Two of these discs, back to back, make the piston of a 40 mm bore air cylinder; 10,000 a year. Datum: the plane where they meet, z = 0, each disc on its positive side.

- Rods: a 7.97 mm pilot passes through. Shoulders 11.6 mm across clamp the pair with 6.2 kN.
- At z = 0, shared by both discs: a 7.5 x 1.5 mm O-ring on the pilot; a magnet ring 32 x 26 x 3 mm with 0.3 mm chamfers, which must carry no load; and a split guide band, 37 mm inside and 2 mm wide, which must float.
- A polyurethane seal lip is moulded on the outer side and needs backing close to the bore and a positive hold. Its buffer, 26.6 to 33.6 mm across at its face, passes 5.1 kN into the disc at each hard stop.
- The cap's stop comes to z = 5.5.

Life is 5 million double strokes.

The stop decides this shape: the buffer pushes near the rim while the rods hold the middle, so the disc bends at every stroke. I make the hub 4.5 mm high and 18 mm across, then run it out in a flat cone to 28 mm, where the disc is 3 mm high. The magnet's pocket has 0.5 mm corner radii, since sharp corners there would start cracks. I estimate 104 MPa of bending stress at worst, to be tested.

6061-T6 is light and strong enough. Bore, land and band seat are turned on one centre, and the pocket is milled.

The pocket is 1.55 mm deep in each disc, so the magnet has 0.1 mm of play and the clamp force passes from disc to disc. A 1.5 mm chamfer at the bore forms half of the O-ring's groove.

The band sits on a 37 mm rim, in 2.2 mm between the two lands. Each land is 39.4 mm across, 0.3 mm off the bore, and backs the lip. A dovetail, 34 mm at its root and 35 mm at its top, holds the moulding.

The part in OpenSCAD (millimetres):

```openscad
// Piston core. A rim for the guide band, a land and a dovetail for the lip, a hub that the rod's shoulder clamps, and half of the magnet's pocket.

$fn = 96;
eps = 0.01;

LEAD_IN = 0.3;
PILOT_D = 8;
HUB_D = 18;
HUB_FOOT_D = 28;  // the hub runs out in a flat cone, past the pocket's inner wall and under the buffer
HUB_H = 4.5;
CORE_H = 3;
RING_CHAMFER = 1.5;  // the two discs make a V-groove for the O-ring
MAGNET_D = 32;  // it lies in a pocket between the cores' hubs and rims, and carries no load
MAGNET_BORE = 26;
MAGNET_W = 3;
POCKET_D = MAGNET_D + 0.2;
POCKET_BORE = MAGNET_BORE - 0.2;
POCKET_Z = MAGNET_W / 2 + 0.05;
POCKET_R = 0.5;  // the magnet's chamfers clear it
BAND_SEAT_D = 37;  // the split band sits on both cores' rims, between their lands
BAND_W = 2;
BAND_SEAT_Z = BAND_W / 2 + 0.1;
LAND_D = 39.4;  // solid land that backs the lip, 0.3 from the bore
LAND_Z = 1.8;
KEY_D = 35;  // dovetail that the lip is moulded round
KEY_ROOT_D = 34;
KEY_R = 0.2;

// Points of an arc about [x, z], from angle a to angle b.
function arc(x, z, r, a, b, steps = 16) =
    [for (i = [0:steps]) let (t = a + (b - a) * i / steps) [x + r * cos(t), z + r * sin(t)]];

// Where core and lip key into each other, from the land up to the core's web.
function dovetail() =
    let (slope = atan2(CORE_H - LEAD_IN - LAND_Z, (KEY_D - KEY_ROOT_D) / 2))
    concat(
        arc(KEY_ROOT_D / 2 + KEY_R / tan(slope / 2), LAND_Z + KEY_R, KEY_R, 270, 90 + slope),
        [[KEY_D / 2, CORE_H - LEAD_IN], [KEY_D / 2, CORE_H]]
    );

module core_section() {
    polygon(concat(
        [
            [PILOT_D / 2, RING_CHAMFER],
            [PILOT_D / 2 + RING_CHAMFER, 0],
            [BAND_SEAT_D / 2 - LEAD_IN, 0],
            [BAND_SEAT_D / 2, LEAD_IN],
            [BAND_SEAT_D / 2, BAND_SEAT_Z],
            [LAND_D / 2, BAND_SEAT_Z],
            [LAND_D / 2, LAND_Z]
        ],
        dovetail(),
        [
            [HUB_FOOT_D / 2, CORE_H],
            [HUB_D / 2, HUB_H],
            [PILOT_D / 2 + LEAD_IN, HUB_H],
            [PILOT_D / 2, HUB_H - LEAD_IN]
        ]
    ));
}

// The magnet's pocket, with a rounded floor and a chamfered mouth.
module pocket_section() {
    polygon(concat(
        [
            [POCKET_BORE / 2, LEAD_IN],
            [POCKET_BORE / 2 - LEAD_IN - eps, -eps],
            [POCKET_D / 2 + LEAD_IN + eps, -eps],
            [POCKET_D / 2, LEAD_IN]
        ],
        arc(POCKET_D / 2 - POCKET_R, POCKET_Z - POCKET_R, POCKET_R, 0, 90),
        arc(POCKET_BORE / 2 + POCKET_R, POCKET_Z - POCKET_R, POCKET_R, 90, 180)
    ));
}

rotate_extrude()
    difference() {
        core_section();
        pocket_section();
    }
```
